Needed: the front half of a toy gear motor's case, 30,000 a year.

Datum: the output axis at the seam; x sideways, y up, z forward, in mm.

- The rear half is 23.8 wide and runs from y = -11.9 to 43.9. Tapping screws of 2 mm reach 5.6 past the seam at x = ±8.6, y = 14.7 and -8.6, through sockets 4.06 wide and 1 deep. Two hooks, 3.4 wide, catch at y = 26, z = 3.8.
- The output disc's 7.6 journal turns here at 137 rpm. The disc begins at z = 16.5.
- A fixed 1.5 pin at y = 9 ends at z = 13.7. The gears on both axes are up to 14.6 wide; the output wheel ends at z = 10.5, the gears on the pin at z = 10.6.
- A can motor, 15.5 wide and 12 deep, lies above y = 17.8.
- A 4.4 × 2.2 lead leaves at the top.
- Standard pins enter both sides at y = 8 and 40, z = 12.3 (holes 4.9, counterbores 6.2 × 0.8).
- A controller stands at z = 16.4.
- Stall torque: 57 N mm.

The case is gearbox housing, bearing and building piece in one, so it is moulded in ABS with everything formed in place. It is a tub 16.2 mm deep with 1.5 mm walls, which stays behind both disc and controller.

The output journal runs directly in a bore of 7.8 mm that opens to 8.0 mm at the front, 5.6 mm long, so no bearing is bought. A boss with a funnel catches the end of the gear pin as the case closes. Four posts carry the screws; their 4 mm spigots enter the rear half's sockets and so line up the two halves. Windows in the sides take the hooks, and a notch lets the lead out.

Barrels inside the side walls form the four pin holes. The lower pair comes close to the output wheel and is cut back to a 14.7 mm circle round it. A rib across the pin's boss stops an axle that a child pushes in too far. The upper pair lies in the case's rounded corner: a pin's two lips stand 0.35 mm out behind the barrel, but a plain floor and end wall would leave them 0.1 mm there, so only one lip could catch fully. A groove behind each upper hole, 1.2 mm wide at the floor and rounded like the pin, therefore goes 0.4 mm into the floor and 0.5 mm into the end wall, which leaves about 1 mm of wall; a pin catches with both lips, whichever way its slit stands. The groove runs down the end wall to the seam, so that the mould's core draws straight out. A shallow groove and a curved line mark the front.

CAD program (build123d, mm):

```python
"""Motor front."""

import math
from functools import cache
from build123d import *

PITCH = 8
BEAM_T = 7.8
HOLE_D, HOLE_LAND = 4.9, 3.2
SEAT_DEPTH = 0.8  # counterbore for collars and lips
PLAIN_SEAT_D, SEAT_D, NOTCHES, NOTCH_D = 6.2, 6.3, 12, 2.1
RING_D = 7.1  # barrel round a pin hole
ROOT_R = 0.7
DRAFT, CASE_DRAFT = 1, 0.6
END_PLAY, CLEAR = 0.1, 0.2  # between faces that run on each other, and round what is only laid in
LEAD_IN = 0.3  # chamfer on bores, sockets and shaft ends
GRIP = BEAM_T - 2 * SEAT_DEPTH  # length of a hole between its counterbores
SIDES = (-1, 1)
WALL = 1.5
BARREL_D = 6.8
SCREW_CLEAR = 2.3
SCREW_WELL = 4.0
RELIEF = (1.2, 5.8, 0.6)
END_RELIEF, END_RELIEF_R = (1.2, 5.5, 0.4), 2.7  # behind the upper pin holes, rounded with the case's corner to leave 1 mm of wall
MOTOR_W, MOTOR_L, MOTOR_MID, MOTOR_R = 23.8, 55.8, 2 * PITCH, 3.9
MOTOR_SEAM_Y, TUB_DEPTH, LID_DEPTH = 44.3, 16.2, 7.6
MOUNT_Y, MOUNT_Z = (4 * PITCH, 6 * PITCH), (PITCH, 5 * PITCH)  # pin holes in the toy's own axes, Y to the rear and Z up: front and rear half, lower and upper pair
MOTOR_SCREWS = [(s * 8.6, y) for s in SIDES for y in (14.7, -8.6)]
MOTOR_PILOT = (1.66, 1.36)
MOTOR_PILOT_DEPTH = 11
MOTOR_POST = 4.2
SPIGOT_D = 4.0
SPIGOT_L = 1.0
HOOK_Y = 26
HOOK_W = 3.4
HOOK_AT = 3.8
HOOK_L = 5.6
HOOK_ROOM = 0.3
GROOVE_W, GROOVE_L, GROOVE_DEPTH = 1.6, 9, 0.6
ARC_Y, ARC_R, ARC_W, ARC_DEPTH = 29, 60, 0.5, 0.2  # curved seam across the front
LEAD_T = 2.2
LEAD_W = 4.6
CAN_D = 15.5
CAN_FLATS = 12
CAN_L = 18.6
CAN_Y = 17.8
NOSE_D = 5
RIB_T, SADDLE_Y = 1.0, 32
FINE = 0.5
SMALL_TEETH = 9
LARGE_TEETH = 27
LAY_Y = FINE * (SMALL_TEETH + LARGE_TEETH) / 2
DOWEL_SEAT = 1.52
DOWEL_Z = -6.3
DOWEL_BOSS = 3.6
LAY_PIN_L = 20
FUNNEL = 0.5
CROWN_FOOT = -2.4
THRUST_PLAY = 0.05  # at each face of the gear stacks
THIRD_Z = (5.5, 7.0, 10.6)
OUTPUT_Z = (7.5, 10.5, 14.3)
LAY_SEATS = (CROWN_FOOT - THRUST_PLAY, THIRD_Z[2] + THRUST_PLAY)
WHEEL_ROOM = (14.7, 0.3)  # diameter and end gap at which the barrels of the pin holes clear the output wheel
STOP_RIB = 7  # across the lay pin's boss, it keeps an axle that is pushed into a pin hole off the teeth
JOURNAL_BORE = 7.8
JOURNAL_MOUTH = 8.0
JOURNAL_BOSS = 9.9
BASE = (Align.CENTER, Align.CENTER, Align.MIN)
TOP = (Align.CENTER, Align.CENTER, Align.MAX)


def drafted(sketch, start, end, draft=DRAFT):
    """The sketch drawn from Z = start to Z = end, narrowing on its way."""
    with BuildPart() as part:
        extrude(sketch, abs(end - start), dir=(0, 0, 1), taper=draft)
    return Pos(0, 0, start) * (part.part if end > start else part.part.mirror(Plane.XY))


def bore(d, mouth, end, lead=LEAD_IN):
    """The room of a round bore from Z = mouth, where it has a lead-in, to Z = end."""
    with BuildPart() as room:
        with BuildSketch(Plane.XZ):
            Polygon((0, mouth), (d / 2 + lead, mouth), (d / 2, mouth + math.copysign(lead, end - mouth)), (d / 2, end), (0, end), align=None)
        revolve(axis=Axis.Z)
    return room.part


@cache
def pin_hole(notched=True, seats=SIDES, parted=True):
    """The room of a pin hole along Z, with a counterbore on each of the given sides; parted: two core pins meet in its gripping land, and have draft behind it."""
    with BuildSketch() as seat:
        if notched:
            Circle(SEAT_D / 2 - NOTCH_D / 2)
            with PolarLocations(SEAT_D / 2 - NOTCH_D / 2, NOTCHES):
                Circle(NOTCH_D / 2)
        else:
            Circle(PLAIN_SEAT_D / 2)
    with BuildPart() as room:
        Cylinder(HOLE_D / 2, PITCH)
        if parted:
            mouth = (PITCH - HOLE_LAND) / 2
            with Locations((0, 0, HOLE_LAND / 2)):
                Cone(HOLE_D / 2, HOLE_D / 2 + mouth * math.tan(math.radians(2 * DRAFT)), mouth, align=BASE)
            mirror(about=Plane.XY)
        for side in seats:
            add(drafted(seat.sketch, side * PITCH / 2, side * GRIP / 2, 2 * DRAFT * parted))
    return room.part


def level_hole():
    """A pin hole that one side core forms, open at its inner end."""
    return pin_hole(False, (1,), False)


def lip_relief(x, y, floor, way, turn=0, rise=0, size=RELIEF):
    """A dip in a case's floor behind a pin hole, for the lip of the pin; rise: the height of a rounded corner or a wall that it cuts through."""
    length, width, depth = size
    lean = 2 * rise * math.tan(math.radians(CASE_DRAFT))
    with BuildSketch() as mouth:
        with Locations(Location((x, y), turn)):
            Rectangle(length + lean, width + lean)
    return drafted(mouth.sketch, floor - way * rise, floor + way * depth, CASE_DRAFT)


def can_section(play=0.0):
    with BuildSketch() as sketch:
        Circle(CAN_D / 2 + play)
        Rectangle(2 * CAN_D, CAN_FLATS + 2 * play, mode=Mode.INTERSECT)
    return sketch.sketch


def motor_box(depth, wall=0.0):
    """One half of the motor's case from the seam to Z = depth, or its hollow."""
    with BuildSketch() as rim:
        with Locations((0, MOTOR_MID)):
            Rectangle(MOTOR_W - 2 * wall, MOTOR_L - 2 * wall)
    with BuildPart() as part:
        add(drafted(rim.sketch, 0, depth - math.copysign(wall, depth), CASE_DRAFT))
        fillet(part.edges().filter_by(Axis.X).group_by(Axis.Z)[-1 if depth > 0 else 0], MOTOR_R - wall)
    return part.part


def mount_holes(way):
    """The pin holes in the sides of the front (1) or rear (-1) half, with Z outward."""
    z = MOTOR_SEAM_Y - MOUNT_Y[way < 0]
    return [Plane((s * PITCH, y, z), z_dir=(s, 0, 0)).location for s in SIDES for y in MOUNT_Z]


@cache
def motor_room(way):
    """The hollow of the front (1) or rear (-1) half."""
    depth = TUB_DEPTH if way > 0 else -LID_DEPTH
    floor, hole_z, inner = depth - way * WALL, MOTOR_SEAM_Y - MOUNT_Y[way < 0], PITCH - GRIP / 2
    grow = 2 * abs(floor) * math.tan(math.radians(CASE_DRAFT))  # what draft takes from a rib between floor and seam
    post = (MOTOR_POST if way > 0 else SCREW_WELL + 2 * RIB_T) + grow
    with BuildSketch() as barrel_feet:
        with Locations(*[(inner, y) for y in MOUNT_Z]):
            Rectangle(PITCH, RING_D, align=(Align.MIN, Align.CENTER))
    with BuildSketch() as rib_feet:
        with Locations((0, CAN_Y - (RIB_T + grow) / 2), *[(0, SADDLE_Y)] * (way > 0)):
            Rectangle(MOTOR_W, RIB_T + grow)
    with BuildSketch() as post_feet:  # run on into the nearest walls
        for x, y in MOTOR_SCREWS:
            with Locations((x + math.copysign(WALL, x), y - WALL * (y < 0))):
                RectangleRounded(post + 2 * WALL, post + 2 * WALL * (y < 0), post / 3)
    with BuildPart() as barrels:
        add(drafted(barrel_feet.sketch, floor, hole_z - way * RING_D / 2, CASE_DRAFT))
        fillet(barrels.edges().filter_by(Axis.X).group_by(Axis.Z)[0 if way > 0 else -1], BARREL_D / 2 - 2 * CLEAR)
        mirror(about=Plane.YZ)
    with BuildPart() as end_reliefs:  # run down the end wall to the seam, so that the core draws
        add(lip_relief(inner - END_RELIEF[0] / 2, MOUNT_Z[1], floor, way, rise=abs(floor), size=END_RELIEF))
        fillet(end_reliefs.edges().filter_by(Axis.X).group_by(Axis.Z)[-1 if way > 0 else 0], END_RELIEF_R)
        mirror(about=Plane.YZ)
    with BuildPart() as cradle:
        with Locations((0, CAN_Y, 0)):
            Cylinder(NOSE_D / 2, CAN_L, rotation=(90, 0, 0))
        extrude(Plane.XZ.offset(-CAN_Y - END_PLAY) * can_section(END_PLAY / 2), -CAN_L)
        split(bisect_by=Plane.XY, keep=Keep.TOP if way > 0 else Keep.BOTTOM)
    bosses = [(LAY_Y, DOWEL_BOSS, LAY_SEATS[1]), (0, JOURNAL_BOSS, OUTPUT_Z[1] + END_PLAY)] if way > 0 else [(LAY_Y, DOWEL_BOSS, LAY_SEATS[0]), (0, DOWEL_BOSS, 0)]
    with BuildPart() as room:
        add(motor_box(depth, WALL))
        add([drafted(rib_feet.sketch, floor, 0, CASE_DRAFT), drafted(post_feet.sketch, floor, 0, CASE_DRAFT)], mode=Mode.SUBTRACT)
        if way > 0:  # the can lies on the floor of the rear half
            fillet(room.edges().filter_by_position(Axis.Z, END_PLAY, depth), ROOT_R)
        add([cradle.part, end_reliefs.part, *[lip_relief(s * (inner - RELIEF[0] / 2), MOUNT_Z[0], floor, way) for s in SIDES]])
        add(barrels.part, mode=Mode.SUBTRACT)
        if way > 0:
            with BuildSketch(Plane.XY.offset(OUTPUT_Z[1] + WHEEL_ROOM[1])):
                Circle(WHEEL_ROOM[0] / 2)
            extrude(amount=OUTPUT_Z[0] - OUTPUT_Z[1])
            with BuildSketch(Plane.XY.offset(floor)):
                with Locations((0, LAY_Y)):
                    Rectangle(STOP_RIB, RIB_T)
            extrude(amount=LAY_SEATS[1] + LEAD_IN - floor, taper=CASE_DRAFT, mode=Mode.SUBTRACT)
        for y, d, z in bosses:
            with Locations(Plane((0, y, floor), z_dir=(0, 0, -way))):
                Cone(d / 2 + abs(floor - z) * math.tan(math.radians(DRAFT)), d / 2, abs(floor - z), align=BASE, mode=Mode.SUBTRACT)
    return room.part


def hook_windows():
    with BuildPart() as room:
        with Locations(*[(s * MOTOR_W / 2, HOOK_Y, HOOK_AT - END_PLAY) for s in SIDES]):
            Box(2 * (WALL + HOOK_ROOM), HOOK_W + 2 * HOOK_ROOM, HOOK_L - HOOK_AT + HOOK_ROOM, align=BASE)
    return room.part


def lead_notch():
    """The lead leaves here, between the halves."""
    with BuildPart() as room:
        with Locations((0, MOTOR_MID + MOTOR_L / 2 - WALL / 2, 0)):
            Box(LEAD_W, WALL + CLEAR, LEAD_T, align=BASE)
    return room.part


with BuildPart() as part:
    add(motor_box(TUB_DEPTH))
    add(motor_room(1), mode=Mode.SUBTRACT)
    with Locations(*mount_holes(1)):
        add(level_hole(), mode=Mode.SUBTRACT)
    add(hook_windows(), mode=Mode.SUBTRACT)
    with Locations((0, 0, OUTPUT_Z[1])):
        Cone(JOURNAL_BORE / 2, JOURNAL_MOUTH / 2, TUB_DEPTH - OUTPUT_Z[1], align=BASE, mode=Mode.SUBTRACT)
    with Locations((0, 0, TUB_DEPTH)):
        Cone(JOURNAL_MOUTH / 2 - LEAD_IN, JOURNAL_MOUTH / 2 + LEAD_IN, 2 * LEAD_IN, align=TOP, mode=Mode.SUBTRACT)
    with Locations((0, LAY_Y)):
        add(bore(DOWEL_SEAT, LAY_SEATS[1], DOWEL_Z + LAY_PIN_L + END_PLAY, FUNNEL), mode=Mode.SUBTRACT)
    with Locations(*[(x, y, -SPIGOT_L) for x, y in MOTOR_SCREWS]):
        Cylinder(SPIGOT_D / 2, SPIGOT_L, align=BASE)
    chamfer(part.edges().group_by(Axis.Z)[0], LEAD_IN)
    with Locations(*[(x, y, -SPIGOT_L) for x, y in MOTOR_SCREWS]):
        Cone(*[d / 2 for d in MOTOR_PILOT], MOTOR_PILOT_DEPTH + SPIGOT_L, align=BASE, mode=Mode.SUBTRACT)
        Cone(SCREW_CLEAR / 2, SCREW_CLEAR / 2 - FUNNEL, FUNNEL, align=BASE, mode=Mode.SUBTRACT)
    add(lead_notch(), mode=Mode.SUBTRACT)
    with Locations((0, MOTOR_MID + MOTOR_L / 2, TUB_DEPTH)):
        Box(GROOVE_W, 2 * GROOVE_L, GROOVE_DEPTH, align=TOP, mode=Mode.SUBTRACT)
    with BuildSketch(Plane.XY.offset(TUB_DEPTH)):
        with Locations((0, ARC_Y + ARC_R)):
            Circle(ARC_R + ARC_W / 2)
            Circle(ARC_R - ARC_W / 2, mode=Mode.SUBTRACT)
    extrude(amount=-ARC_DEPTH, mode=Mode.SUBTRACT)

result = part.part
```
